- Wall panel of an air-conditioned laser cabin, in the bay where floor cables enter.
- Fits a frame opening of 1,025 x 1,895 mm. All four frame members have a slot 8.2 mm wide and 12.5 mm deep. The panel slides in from above before the top member goes on, and must not rattle.
- Carries a laser-filter pane, 575 x 1,325 mm with 170 mm corner radii, centred on the inside. The pane needs a 20 mm bonding lap all round.
- One cable grommet for a 40 mm hole. From the opening's centre, seen from inside: 332.5 mm left, 899 mm down.
- Dusty shop at 45 °C outside, cooled air inside.
- Ten a year; no press tools.

A solid sheet that filled the 8.2 mm slot would be far too heavy. I use 1.5 mm DC01 and fold an open hem round all four edges. Each hem is 2 x (2.3 + 1.5) = 7.6 mm thick, which leaves 0.6 mm for powder coat and bending scatter. The hems also stiffen the sheet.

Two coats of about 0.08 mm leave some 0.4 mm of play in the slot, where a loose panel would rattle and let dust in. So once the frame is closed, and before the fence goes up 55 mm away, I have a 5 mm bead of elastic MS polymer run all round the outside, between sheet and frame. It holds the panel still and shuts the gap. The sheet is flat and unbroken there; on the inside, dust would get past the bead through the hems' open ends at the corners.

The panel is 1,049 x 1,919 mm, so each edge sits 12 mm deep in its 12.5 mm slot. The folded legs are 14 mm wide and mitred, so they don't collide at the corners.

The window opening is 535 x 1,285 mm with 150 mm radii, which gives the pane its 20 mm lap. Its edge is broken by 0.3 mm because hands reach it. The grommet's edge covers the 40 mm hole, which stays as cut. That hole's rim lies 41 mm from the panel's lower edge, clear of the hem.

The part in CadQuery (millimetres):

```python
"""Duct panel. A cabin panel with a mitred open hem on each edge."""

import cadquery as cq

PROFILE = 45
HALF = PROFILE / 2
FENCE_H = 2200
FENCE_BAY = 1040
FENCE_CLEAR = (FENCE_H - 3 * PROFILE) / 2
MESH_PITCH = 55
TUCK = 12
MESH_Z = PROFILE + FENCE_CLEAR / 2
FIELD_WAY = (HALF + FENCE_BAY / 2 - 6.5 * MESH_PITCH, MESH_Z - 8.5 * MESH_PITCH)  # the mesh cell where the floor's cables go into the cabin
GROMMET_D = 40
CABIN_Y, FRONT_BAY, SIDE_BAY = -40, 970, 1070
STRUT_L = 2 * FRONT_BAY - PROFILE
PANEL_Z = PROFILE + STRUT_L / 2
SHEET = 1.5
HEM_R = 2.3
HEM_LEG = 14
HEM_H = 2 * (HEM_R + SHEET)  # a bead of elastic sealant round the outside takes up the play that is left in the slot
EDGE_BREAK = 0.3  # on the cut edges that a hand meets
SIDE_PANEL_W = SIDE_BAY - PROFILE + 2 * TUCK
PANEL_H = STRUT_L + 2 * TUCK
WINDOW_W = 535
WINDOW_H = 1285
WINDOW_R = 150
CORNER_RELIEF = 2

w, h, notch = SIDE_PANEL_W - HEM_H, PANEL_H - HEM_H, 2 * CORNER_RELIEF
FLAT = (True, True, False)

window = cq.Workplane().box(WINDOW_W, WINDOW_H, SHEET, centered=FLAT).edges("|Z").fillet(WINDOW_R)
grommet_hole = (
    cq.Workplane()
    .center(FIELD_WAY[0] - (CABIN_Y + HALF) - SIDE_BAY / 2, FIELD_WAY[1] - PANEL_Z)
    .circle(GROMMET_D / 2)
    .extrude(SHEET)
)
around_window = cq.selectors.BoxSelector(
    (-WINDOW_W / 2 - 1, -WINDOW_H / 2 - 1, -1),
    (WINDOW_W / 2 + 1, WINDOW_H / 2 + 1, SHEET + 1),
    boundingbox=True,
)

part = (
    cq.Workplane()
    .box(w, h - notch, SHEET, centered=FLAT)
    .union(cq.Workplane().box(w - notch, h, SHEET, centered=FLAT))
    .cut(window)
    .faces("<Z or >Z")
    .edges(around_window)
    .chamfer(EDGE_BREAK)
    .cut(grommet_hole)
)

for angle, reach, length in ((0, w, h), (90, h, w), (180, w, h), (270, h, w)):
    length -= notch
    bend = (
        cq.Workplane("XZ", origin=(reach / 2, 0, 0))
        .moveTo(0, 0)
        .threePointArc((HEM_R + SHEET, HEM_H / 2), (0, HEM_H))
        .lineTo(0, HEM_H - SHEET)
        .threePointArc((HEM_R, HEM_H / 2), (0, SHEET))
        .close()
        .extrude(length / 2, both=True)
    )
    leg = (
        cq.Workplane("XY", origin=(reach / 2, 0, HEM_H - SHEET))
        .polyline([
            (0, -length / 2),
            (0, length / 2),
            (-HEM_LEG, length / 2 - HEM_LEG - 1),
            (-HEM_LEG, HEM_LEG + 1 - length / 2),
        ])
        .close()
        .extrude(SHEET)
    )
    part = part.union(bend.union(leg).rotate((0, 0, 0), (0, 0, 1), angle))

result = part
```
